Two shells enclose a throwing head and meet in a plane through the barrel's axis. One tool should make both. Distances run ahead of the tilt axis.

- Wheels: 52 × 12 mm, centred on the joint plane at 57.5 ahead, 45 above and below the barrel, to 9,500 rpm.
- Motors, one a side: 27.7 mm can, 10 mm boss, two M2.5 holes 16 apart, face 11 mm off the joint plane. A cap closes each at 42 mm, with screws 35.6 apart. A 2.6 mm lead leaves the cap on the side away from the barrel, in a grommet with a 3.8 mm neck, 51 mm off the joint plane. The cap's slot for it is 4.8 mm wide at the rim, and the shell shuts it up to the grommet.
- Barrel tube: 46.3 mm outside, on which the head rolls 100° each way; flange 52 mm, from 10.55 to 13.3 ahead. A stop sector, 50.8 mm across, runs on from the flange to 17.95 ahead; its ends meet the stop key.
- Ball plunger 5 × 9 at 23 ahead, from radius 23.3; stop key 4 × 4 × 10 at 15.7 ahead, from radius 23.4.
- Balls: up to 40.6 mm, leaving at 94 ahead.

The muzzle takes 11 N knocks. 24,000 a year.

If each shell carries one motor, on opposite sides of the barrel, the second is the first turned half round. One ABS mould then serves both, and the motors' weights balance about the roll axis.

The motor slides into a round pod against a 2 mm seat, 11 mm off the joint. The pod's bore narrows from 28.8 mm to about 28.2 mm at the seat, where a 10.1 mm hole centres the motor's boss. The wheel case is 30 mm in radius with 2 mm walls, so the wheel has 2 mm round it.

The barrel's bore is 46.6 mm for the 46.3 mm tube, and a groove shuts round its flange, so the head can roll but not pull off. Pockets across the joint hold plunger and key without screws. The muzzle narrows to 43.5 mm, and shelves above and below the ball's way keep a slow ball out of the wheel case.

Each shell has two screw seats and two pilot bosses, which meet their opposites when turned. The bosses enter the other shell by 1.5 mm and locate it. Ribs stiffen the barrel.

The part in CadQuery (millimetres):

```python
"""Head shell. The right shell, with the upper pod; turned over it is the left one. Its origin is on the tilt axis."""

from math import radians, tan
import cadquery as cq

DRAFT, FINE, SHUT_OFF = 1, 0.6, 3  # mould draft: usual; on deep walls, ribs and bores; at notches, where steel shuts on steel
ROOT_R = 0.6
PILOT, CLEAR = 2.3, 3.2  # holes for 2.9 thread-forming screws
SMALL_PILOT, SMALL_CLEAR = 1.75, 2.4  # holes for 2.2 thread-forming screws
WHEEL_REACH, WHEEL_Z = 57.5, 45  # wheel axes ahead of the tilt axis, and off the barrel's
FLANGE_R, FLANGE_FROM, FLANGE_TO, SECTOR_R, SECTOR_TO = 26, 10.55, 13.3, 25.4, 17.95
DETENT_AT = 23
PLUNGER_D, PLUNGER_L, PLUNGER_Z = 5, 9, 23.3
STOP_AT, STOP_W, STOP_L, STOP_R = 15.7, 4, 10, 23.4
HEAD_WALL, CASE_HALF, CASE_R = 2, 17, 30
BARREL_R, BARREL_BORE, MUZZLE_R, MUZZLE_BORE, MUZZLE_FROM, MUZZLE_TO = 25.5, 23.3, 27, 21.75, 84, 94
COLLAR_FROM, COLLAR_TO, HEAD_COLLAR_R = 8, 20.5, 29
HEAD_RIBS, HEAD_RIB_W, HEAD_RIB_H = (32, 41, 74.5, 83.5), 32, 39.5
REAR_LUG_HALF, REAR_LUG_Z, REAR_SCREW = 14, 44, (15.7, 35)
FRONT_LUG_HALF, FRONT_LUG_Z, FRONT_LUG_R, FRONT_SCREW = 15, 33, 4, (89.5, 28.8)
POD_R = 16.3
POD_SEAM = 42
POD_EAR = 17.8
MOTOR_SEAT = 11
POD_LEAD_X, POD_LEAD_D = 51, 3.8
CAP_SLOT = 2.4  # half the lead's slot at the cap's rim; its edges lean for the mould
REAR_SEAT, FRONT_SEAT = 4, 8  # height of the screw heads' seats over the seam
REAR_SPIGOT, FRONT_SPIGOT, HEAD_SPIGOT_H = 4.8, 4, 1.5  # the screws' bosses enter the other shell
MOTOR_SCREW_R = 8  # face of a 385 motor
SHELF_Z = 21.5
SERVED_AT = 80
POD_SCREWS = [(-WHEEL_REACH + s * POD_EAR, WHEEL_Z) for s in (1, -1)]
MOTOR_SCREWS = [(-WHEEL_REACH + s * MOTOR_SCREW_R, WHEEL_Z) for s in (1, -1)]
X = cq.Vector(1, 0, 0)
Z = cq.Vector(0, 0, 1)


def lean(depth, draft=FINE):
    return depth * tan(radians(draft))


def across(y0, y1, z0, z1, start, end, draft=FINE):
    """A block extruded along x from start to end, narrowing by the draft."""
    way = 1 if end > start else -1
    plane = cq.Plane(origin=(start, 0, 0), xDir=(0, 1, 0), normal=(way, 0, 0))
    return (
        cq.Workplane(plane)
        .moveTo((y0 + y1) / 2, way * (z0 + z1) / 2)
        .rect(abs(y1 - y0), abs(z1 - z0))
        .extrude(abs(end - start), taper=draft)
    )


def peg(at, way, d, length, draft=0):
    """A boss, pin or hole of diameter d at its root."""
    if draft:
        return cq.Workplane(obj=cq.Solid.makeCone(d / 2, d / 2 - lean(length, draft), length, cq.Vector(at), way))
    return cq.Workplane(obj=cq.Solid.makeCylinder(d / 2, length, cq.Vector(at), way))


def pilot(at, way, d, depth, draft=FINE):
    """A screw's or pin's hole with its lead-in."""
    return peg(at, way, d, depth, draft).union(cq.Solid.makeCone(d / 2 + 0.4, d / 2 - 0.1, 0.5, cq.Vector(at), way))


def roots_of(body, where):
    """The inside edges at which two faces meet more or less square, and whose middle lies where asked."""
    solid = body.solids().val()
    roots = []
    for edge in solid.Edges():
        at = edge.positionAt(0.5)
        if edge.Length() > 0.01 and where(at):
            normals = [face.normalAt(at) for face in edge.ancestors(solid, "Face").Faces()]
            a, b = normals[0], normals[-1]
            if a.getAngle(b) > radians(50) and solid.isInside(at + (a - b) * 0.05):
                roots.append(edge)
    return body.newObject(roots)


def hoop(start, end, wide, high=None, reach=FINE):
    """Half a solid disc round the barrel's axis, with drafted faces."""
    plan = cq.Workplane("XZ", origin=(0, 1 - start, 0))
    plan = plan.ellipse(wide, high) if high else plan.circle(wide)
    return plan.extrude(end - start + 2).intersect(across(-end, -start, -50, 50, 0, wide + 1, reach))


def wheel_case(depth, radius, inset=0):
    """The case round both wheels, with its outer edge rounded."""
    r = CASE_R - inset
    return (
        cq.Workplane("YZ")
        .center(-WHEEL_REACH, 0)
        .slot2D(2 * WHEEL_Z + 2 * r, 2 * r, 90)
        .extrude(depth, taper=1.5)
        .faces(">X")
        .edges()
        .fillet(radius)
    )


def rear_lug(inset=0):
    high = REAR_LUG_Z - inset
    back = -COLLAR_FROM - inset
    front = CASE_R - WHEEL_REACH - (0 if inset else 3)
    r = 9 - inset
    return (
        cq.Workplane("YZ")
        .moveTo(front, -high)
        .lineTo(back - r, -high)
        .tangentArcPoint((back, r - high), relative=False)
        .lineTo(back, high - r)
        .tangentArcPoint((back - r, high), relative=False)
        .lineTo(front, high)
        .close()
        .extrude(REAR_LUG_HALF - inset, taper=FINE)
    )


def head_room():
    """The shell's inside, open to the seam."""
    room = wheel_case(CASE_HALF - HEAD_WALL, 1.2, HEAD_WALL)
    room = room.cut(peg((MOTOR_SEAT + 6, -WHEEL_REACH, WHEEL_Z), -X, 2 * POD_R, 6 + HEAD_WALL, DRAFT))  # the motor's well
    room = room.faces(">X").edges(cq.selectors.RadiusNthSelector(0)).fillet(ROOT_R)
    room = room.union(rear_lug(HEAD_WALL + 0.2))
    room = room.union(across(HEAD_WALL - MUZZLE_TO, -MUZZLE_FROM + 4, -FRONT_SCREW[1] + 3.2, FRONT_SCREW[1] - 3.2, 0, FRONT_LUG_HALF - HEAD_WALL))
    for s in (1, -1):
        room = room.cut(peg((REAR_LUG_HALF, -REAR_SCREW[0], s * REAR_SCREW[1]), -X, 7 if s > 0 else 9, REAR_LUG_HALF, FINE))
        room = room.cut(across(-STOP_AT - 2.1, -STOP_AT + 2.1, s * 20, s * REAR_SCREW[1], REAR_LUG_HALF, 0))
        room = room.cut(across(-COLLAR_TO, -STOP_AT + 3.5, s * 20, s * HEAD_COLLAR_R, REAR_LUG_HALF, 0))  # seat of the stop key
        room = room.cut(across(3 - DETENT_AT, -COLLAR_FROM, s * (REAR_SCREW[1] - 3), s * (REAR_SCREW[1] + 3), REAR_LUG_HALF, 0))
        room = room.cut(across(CASE_R - WHEEL_REACH - 1, -DETENT_AT + 3.9, s * 20, s * REAR_LUG_Z, REAR_LUG_HALF, 0))
        end = PLUNGER_Z + PLUNGER_L
        room = room.union(peg((0, -DETENT_AT, s * end), Z * -s, PLUNGER_D + 0.06, end - 19))  # the plunger's pocket, and corings behind it
        for y0, y1 in ((-2.05, -0.6), (0.6, 2.05)):
            room = room.union(across(y0 - DETENT_AT, y1 - DETENT_AT, s * 19, s * (end - 0.1), 1, REAR_LUG_HALF - HEAD_WALL - 1))
        room = room.union(across(-DETENT_AT - 2.4, -DETENT_AT + 2.1, s * (end + 1.8), s * (REAR_LUG_Z - 2.2), 0, REAR_LUG_HALF - HEAD_WALL - 1))
        room = room.union(across(-STOP_AT - STOP_W / 2 - 0.15, -STOP_AT + STOP_W / 2 + 0.15, s * 20, s * (STOP_R + STOP_W + 0.06), 0, STOP_L / 2 + 0.1))
    room = room.union(hoop(COLLAR_FROM - 1, MUZZLE_TO - HEAD_WALL, BARREL_BORE).faces("<Y").edges("not |Z").fillet(ROOT_R))
    room = room.union(hoop(MUZZLE_FROM, MUZZLE_TO + 1, MUZZLE_BORE))
    for s in (1, -1):  # shelves that keep a slow ball out of the wheel case
        room = room.cut(across(HEAD_WALL - MUZZLE_TO - 0.5, 2 - SERVED_AT, s * (SHELF_Z - lean(CASE_HALF)), s * (SHELF_Z + 1.9), CASE_HALF, 0))
    for end, radius in ((FLANGE_TO + 0.6, FLANGE_R), (SECTOR_TO + 0.35, SECTOR_R)):  # grooves for the tube's flange and sector
        room = room.union(hoop(FLANGE_FROM - 0.35, end, radius + 0.4))
    for y, z in POD_SCREWS:  # corings under the pod's bosses
        room = room.union(peg((CASE_HALF - HEAD_WALL - 1, y, z), X, 3, POD_SEAM - CASE_HALF - 8, FINE))
    room = room.intersect(cq.Workplane("XY", origin=(0, -110, 0)).box(60, 110, 180, centered=(False, False, True)))
    for (ahead, z), spigot, hole, half in ((REAR_SCREW, REAR_SPIGOT, PILOT, REAR_LUG_HALF), (FRONT_SCREW, FRONT_SPIGOT, SMALL_PILOT, FRONT_LUG_HALF)):
        room = room.union(pilot((-HEAD_SPIGOT_H, -ahead, z), X, hole, half - 2 + HEAD_SPIGOT_H))
        room = room.union(pilot((0, -ahead, -z), X, spigot + 0.08, HEAD_SPIGOT_H + 0.2))
    return room


shell = wheel_case(CASE_HALF, 3)
shell = shell.union(hoop(COLLAR_TO - 2, MUZZLE_FROM + 2, BARREL_R))
shell = shell.union(hoop(COLLAR_FROM, COLLAR_TO, HEAD_COLLAR_R)).union(hoop(MUZZLE_FROM, MUZZLE_TO, MUZZLE_R)).union(rear_lug())
front_lug = (
    cq.Workplane("YZ")
    .moveTo(-MUZZLE_FROM, -FRONT_LUG_Z)
    .lineTo(-MUZZLE_FROM, FRONT_LUG_Z)
    .lineTo(-MUZZLE_TO + FRONT_LUG_R, FRONT_LUG_Z)
    .tangentArcPoint((-MUZZLE_TO, FRONT_LUG_Z - FRONT_LUG_R), relative=False)
    .lineTo(-MUZZLE_TO, FRONT_LUG_R - FRONT_LUG_Z)
    .tangentArcPoint((-MUZZLE_TO + FRONT_LUG_R, -FRONT_LUG_Z), relative=False)
    .close()
    .extrude(FRONT_LUG_HALF, taper=FINE)
)
shell = shell.union(front_lug)
shell = shell.union(peg((CASE_HALF, -WHEEL_REACH, WHEEL_Z), X, 2 * POD_R, POD_SEAM - CASE_HALF, FINE))
ears = (
    cq.Workplane("YZ", origin=(CASE_HALF, -WHEEL_REACH, WHEEL_Z))
    .slot2D(2 * POD_EAR + 7.2, 7.2)
    .extrude(POD_SEAM - CASE_HALF, taper=FINE)
)
shell = shell.union(ears)
shell = roots_of(shell, lambda at: abs(at.x - CASE_HALF) < 0.1 and at.z > BARREL_R).fillet(ROOT_R)  # round the pod's foot
for at in HEAD_RIBS:
    shell = shell.union(hoop(at - 1.2, at + 1.2, HEAD_RIB_W, HEAD_RIB_H, 0.7))
shell = roots_of(shell, lambda at: abs(at.z) < 1).fillet(ROOT_R)  # across the barrel, at ribs and collar
shell = roots_of(shell, lambda at: BARREL_BORE < abs(at.z) < CASE_R and HEAD_RIBS[0] < -at.y < HEAD_RIBS[-1]).fillet(ROOT_R - 0.1)  # along the ribs on the case
for s in (1, -1):  # ribs that guide the lead
    y = -WHEEL_REACH + s * 2.6
    shell = shell.union(across(y - 0.8, y + 0.8, WHEEL_Z + POD_R - 2, WHEEL_Z + POD_R + 0.7, CASE_HALF, POD_SEAM - 1))
side = [(x, CAP_SLOT - 0.1 - lean(x - POD_SEAM, SHUT_OFF)) for x in (POD_SEAM - 1, POD_LEAD_X - POD_LEAD_D / 2)]
tab = (  # tab that shuts the cap's slot
    cq.Workplane("XY", origin=(0, -WHEEL_REACH, WHEEL_Z + 14.4))
    .polyline(side + [(x, -y) for x, y in side[::-1]])
    .close()
    .extrude(POD_R - 0.5 - 14.4)
)
shell = shell.union(tab)
for (ahead, z), spigot in ((REAR_SCREW, REAR_SPIGOT), (FRONT_SCREW, FRONT_SPIGOT)):
    shell = shell.union(peg((0, -ahead, z), -X, spigot, HEAD_SPIGOT_H, FINE))
shell = shell.cut(head_room())
shell = shell.cut(peg((POD_SEAM, -WHEEL_REACH, WHEEL_Z), -X, 28.8, POD_SEAM - MOTOR_SEAT, FINE).faces("<X").edges().fillet(ROOT_R))
motor_face = (  # face of a 385 motor
    cq.Workplane("YZ", origin=(MOTOR_SEAT, 0, 0))
    .pushPoints([(-WHEEL_REACH, WHEEL_Z)])
    .circle(10.1 / 2)
    .pushPoints(MOTOR_SCREWS)
    .circle(2.8 / 2)
    .extrude(-HEAD_WALL)
)
shell = shell.cut(motor_face)
for y, z in POD_SCREWS:
    shell = shell.cut(pilot((POD_SEAM, y, z), -X, SMALL_PILOT, 11))
for (ahead, z), hole, pocket, seat in ((REAR_SCREW, CLEAR, 6.1, REAR_SEAT), (FRONT_SCREW, SMALL_CLEAR, 4.9, FRONT_SEAT)):
    shell = shell.cut(peg((seat + 0.5, -ahead, -z), -X, hole + 0.1, seat + 0.5, FINE))
    shell = shell.cut(peg((CASE_HALF + 2, -ahead, -z), -X, pocket, CASE_HALF + 2 - seat, FINE))

result = shell
```
